- Four of these hold up a roadside warning triangle: 800,000 a year.
- Datum: the rivet axis, with x toward the foot.
- Pivot: a 5.8 mm rivet shoulder that allows 2.5 mm for the leg. A 12 mm spring washer presses on one face; a steel ear supports the other, out to x = 9.
- Two fixed stops bear on the leg's side edges, 7 mm from its axis. One holds it stowed. The other holds it open at 100° and touches as far back as x = −12.
- Stowed, the two rear legs point at each other, with the middle between them at x = 160. The two front legs pass one above the other.
- Reach as far as that allows, for stability.
- The foot carries 14 N, pushing the leg against the ear.
- Rough, wet tarmac.

Length comes first: 150 mm from rivet to tip leaves 10 mm to the middle. That makes the leg a long cantilever, so it is S355 steel strip, 2.5 mm thick.

The root is flat and 14 mm wide, because the stops bear 7 mm from the axis and the ear and washer need a flat face. Where the ear ends, bending gives 14 N × 141 mm / 14.6 mm³ = 135 MPa. It is worst near x = 20, where the half-grown fold already sets the rims further from the section's middle but adds little stiffness: 14 N × 130 mm / 11.2 mm³ = 163 MPa, well under 355.

Beyond x = 15 the strip narrows to 12 mm and folds into a V with 40° flanks. That makes it about 5 mm deep instead of 2.5, so the long part is stiffer without more steel. The fold grows over 12 mm to avoid a sharp step, and the tip is flat and round.

The heel runs back to x = −13.5; with its 1.5 mm corners, the straight edge just reaches the open stop's contact at −12. The outline and 6 mm hole are blanked, the ridge is pressed in one stroke, and the leg is tumbled and painted.

CAD program (CadQuery, mm):

```python
"""Leg. Blanked to its outline, then ridged between its flat ends; its edges stay square."""

from math import cos, radians, sin
import cadquery as cq

PIVOT_HOLE = 6
LEG_LENGTH = 150
LEG_W, EYE_W = 12, 14  # in the flat
LEG_T = 2.5
HEEL, HEEL_R = 13.5, 1.5  # behind the rivet
RIDGE_FROM, RIDGE_TO = 15, LEG_LENGTH - LEG_W / 2
RUN_OUT = [(0, 0), (3, 6), (6, 20), (9, 34), (12, 40)]  # length and fold of the flanks, from flat to V
FLANK = RUN_OUT[-1][1]
CREST_R = 4  # in the middle of the strip
ROOT_ROWS = [(RIDGE_FROM + x, fold, EYE_W - (EYE_W - LEG_W) * fold / FLANK) for x, fold in RUN_OUT]
TIP_ROWS = [(RIDGE_TO - x, fold, LEG_W) for x, fold in reversed(RUN_OUT)]


def leg_section(x, fold, width):
    """The strip across the leg at x, its flanks folded down by that angle."""
    crest, angle = CREST_R * radians(FLANK), radians(fold)
    flank = width / 2 - crest

    def skin_points(skin):
        """Where the crest ends, its top, and the rim, on one skin."""
        if fold:
            radius = crest / angle
            y, z = (radius + skin) * sin(angle), (radius + skin) * cos(angle) - radius
        else:
            y, z = crest, skin
        return (y, z), (0, skin), (y + flank * cos(angle), z - flank * sin(angle))

    under, under_top, under_rim = skin_points(-LEG_T / 2)
    over, over_top, over_rim = skin_points(LEG_T / 2)

    section = cq.Workplane("YZ", origin=(x, 0, 0)).moveTo(*under_rim).lineTo(*under)
    if fold:
        section = section.threePointArc(under_top, (-under[0], under[1]))
    else:
        section = section.lineTo(-under[0], under[1])
    section = (
        section.lineTo(-under_rim[0], under_rim[1])
        .lineTo(-over_rim[0], over_rim[1])
        .lineTo(-over[0], over[1])
    )
    if fold:
        section = section.threePointArc(over_top, over)
    else:
        section = section.lineTo(*over)
    return section.lineTo(*over_rim).close()


def leg_ends():
    """The flat eye with its heel, and the flat tip."""
    eye = (
        cq.Workplane("XY", origin=(-HEEL, 0, 0))
        .box(HEEL + RIDGE_FROM, EYE_W, LEG_T, centered=(False, True, True))
        .edges("|Z and <X")
        .fillet(HEEL_R)
        .faces(">Z")
        .workplane(origin=(0, 0, 0))
        .hole(PIVOT_HOLE)
    )
    end = (
        cq.Workplane("XY", origin=(RIDGE_TO, 0, -LEG_T / 2))
        .moveTo(0, -LEG_W / 2)
        .threePointArc((LEG_W / 2, 0), (0, LEG_W / 2))
        .close()
        .extrude(LEG_T)
    )
    return eye, end


def loft(sections):
    """A smooth run through the sections."""
    return cq.Workplane(obj=cq.Solid.makeLoft([section.val() for section in sections]))


root, tip = ([leg_section(*row) for row in rows] for rows in (ROOT_ROWS, TIP_ROWS))
eye, end = leg_ends()
ridge = root[-1].extrude(TIP_ROWS[0][0] - ROOT_ROWS[-1][0])

result = eye.union(loft(root)).union(ridge).union(loft(tip)).union(end)
```
